- Four a year are needed.
- Each holds a metal side bar at a fixed distance from a carriage plate, so that the soft plastic wall between them isn't squeezed.
- Datum: the plate's front face. The bar's rear face lies 19 mm ahead, parallel to it.
- An M6 screw passes through plate and spacer into the bar.
- The plastic wall is 5 mm thick. The lower spacers pass it through slots 13 mm wide, the upper ones through holes drilled to suit them.
- Each bar has two spacers, 130 mm apart in height. A sitter puts 750 N on the bar, or 1,500 N when sitting to one side, up to 469 mm ahead of the plate. That loads a spacer with up to 5.4 kN along its axis.
- Splashed with water and detergent.

The clamping force must go from metal to metal, so the spacer is a plain sleeve, 19 mm long, turned from 6061-T6 bar and faced to length. All four must match in length, or the bars stand crooked, and a lathe holds that easily.

The outside is 12 mm, which leaves 0.5 mm on each side in the 13 mm slot. The bore is 6.6 mm, free on the M6 screw. Both ends have a 0.5 mm chamfer, so the bearing face is a ring from 6.6 to 11 mm, or 61 mm². The worst 5.4 kN gives 89 MPa there, before the screw's own tension. The alloy takes that, while a nylon sleeve would creep and let the joint go slack.

CAD program (CadQuery, mm):

```python
"""Strip spacer."""

import cadquery as cq

BOWL_Y = -90
STRIP_W = 30
STRIP_Y = -124
SPACER_D = 12
SPACER_L = BOWL_Y - STRIP_Y - STRIP_W / 2
CLEAR = {3: 3.4, 4: 4.5, 5: 5.5, 6: 6.6, 8: 9}

result = (
    cq.Workplane("XY")
    .circle(SPACER_D / 2)
    .extrude(-SPACER_L)
    .faces("|Z")
    .edges()
    .chamfer(0.5)
    .faces(">Z")
    .workplane(origin=(0, 0, 0))
    .hole(CLEAR[6])
)
```
